The fixed half of a lift-off door hinge for a catering cabinet, seen by the customer. The datum is the pin's axis and the leaf's lower end.

- Screws to a flat jamb 30 mm behind the axis, with tapped M4 holes 3 mm toward the door, at heights 84, 108 and 132 mm.
- Holds an 8 mm steel pin, 70 mm long, grooved along its lower half and pressed in upright. At least 30 mm must stand free above for the door's half.
- A 16 mm washer lies round the pin with its top at height 42. The door's half turns on it and reaches up to 148.
- That half sweeps a circle of 15 mm radius. When the door is open at 180°, its flat side lies 12 mm behind the axis and must meet a stop.
- The door weighs about 10 kg. One hinge may carry all of its 100 N, with 70 N sideways.
- Wet, salty kitchen air.
- 8,000 a year.

Knuckle, screw plate and stop in one visible piece, 8,000 times a year: that suits zinc die casting, chrome-plated against the wet. The die parts at the face that lies on the jamb.

The knuckle is 24 mm wide and 40.6 mm high, just under the washer. It is cored from behind, which leaves walls of about 2.5 mm and two seats for the pin, each 4 mm thick. Their centres are 23.6 mm apart, and this distance resists the sideways pull. The pin stands on the lower pocket's floor, with 33 mm free above the knuckle.

Above the knuckle the leaf is only 13 mm deep, so the door's half swings past it. The three screws sit in a well with a 3 mm floor, their heads out of the way.

A rib 2.5 mm wide along one edge stands up to 12 mm from the axis. It lies just outside the 15 mm circle, and the open door comes to rest on it.

CAD program (OpenSCAD, mm):

```openscad
// Frame leaf.

$fn = 96;

FOIL = 0.61;
JAMB_X = 334;
DOOR_T = 33;
DOOR_GAP = 10;
FACE = -DOOR_GAP - DOOR_T;
PIVOT_X = 337;
PIVOT_Y = -30;
HINGE_W = 24;
HINGE_H = 148;
HINGE_BAR = 13;
LEAF_Z = 42;
LEAF_HALF = 11.4;
HINGE_SCREW_ZS = [84, 108, 132];
PIN_D = 8;
PIN_SEAT_Z = 13;
WASHER_T = 1.6;
KNUCKLE_H = LEAF_Z - WASHER_T + 0.2;  // its draft takes off the 0.2 under the washer
CAST_WALL = 2.5;
CAST_FLOOR = 3;
CAST_SEAT = 4;
CAST_FILLET = 0.6;
CAST_CLEAR = 4.5;
DRAFT = 1;
CORNER = 2;
eps = 0.01;

// A hull over a child at each corner, from y towards -y (or +y if depth is negative).
module corners(y, w, low, high, depth) {
    translate([0, y, (low + high) / 2])
        rotate([depth > 0 ? 90 : -90, 0, 0])
            hull()
                for (i = [-1, 1], j = [-1, 1])
                    translate([i * (w / 2 - CORNER), j * ((high - low) / 2 - CORNER), 0])
                        children();
}

// A drafted block with rounded corners, from y towards -y (or +y if depth is negative).
module drafted(y, w, low, high, depth, taper) {
    inset = abs(depth) * tan(taper);
    corners(y, w, low, high, depth)
        cylinder(h = abs(depth), r1 = CORNER, r2 = CORNER - inset);
}

// A drafted pocket behind a face of a hinge leaf.
module cored(y, w, low, high, depth) {
    taper = 1.2 * DRAFT;
    d = abs(depth);
    fillet_z = d - CAST_FILLET;
    fillet_x = CORNER - fillet_z * tan(taper) - CAST_FILLET / cos(taper);
    steps = 12;
    corners(y, w, low, high, depth)
        rotate_extrude()
            polygon(concat(
                [[0, -eps], [CORNER + eps * tan(taper), -eps]],
                [for (i = [0:steps])
                    let (a = taper + (90 - taper) * i / steps)
                    [fillet_x + CAST_FILLET * cos(a), fillet_z + CAST_FILLET * sin(a)]],
                [[0, d]]
            ));
}

// the stop for the open door
module stop() {
    w = CAST_WALL;
    h = HINGE_H - KNUCKLE_H;
    depth = -PIVOT_Y - LEAF_HALF - FOIL;
    inset = depth * tan(0.6);
    translate([(HINGE_W - CAST_WALL) / 2, -PIVOT_Y, (HINGE_H + KNUCKLE_H) / 2 - 2])
        rotate([90, 0, 0])
            linear_extrude(height = depth, scale = [1 - 2 * inset / w, 1 - 2 * inset / h])
                square([w, h], center = true);
}

module frame_leaf_casting() {
    seat = -PIVOT_Y;
    difference() {
        union() {
            drafted(seat, HINGE_W, 0, HINGE_H, HINGE_BAR, 0.6);
            drafted(seat, HINGE_W, 0, KNUCKLE_H, -FACE, 0.6);
            stop();
        }
        // well for the screws
        cored(
            seat - HINGE_BAR,
            HINGE_W - 2 * CAST_WALL - 0.4,
            KNUCKLE_H + 0.5,
            HINGE_H - CAST_WALL,
            CAST_FLOOR - HINGE_BAR
        );
        // below the pin's lower seat, and between its two seats
        for (z = [[CAST_WALL, PIN_SEAT_Z], [PIN_SEAT_Z + CAST_SEAT, KNUCKLE_H - CAST_SEAT]])
            cored(seat, HINGE_W - 2 * CAST_WALL, z[0], z[1], -FACE - CAST_WALL);
    }
}

// the pin stands on the knuckle's floor
module pin() {
    translate([0, 0, PIN_SEAT_Z - 2])
        cylinder(h = KNUCKLE_H - PIN_SEAT_Z + 2, d = PIN_D);
}

module screws() {
    for (z = HINGE_SCREW_ZS)
        translate([JAMB_X - PIVOT_X, -PIVOT_Y + eps, z])
            rotate([90, 0, 0])
                cylinder(h = CAST_FLOOR + 1 + eps, d = CAST_CLEAR);
}

difference() {
    frame_leaf_casting();
    pin();
    screws();
}
```
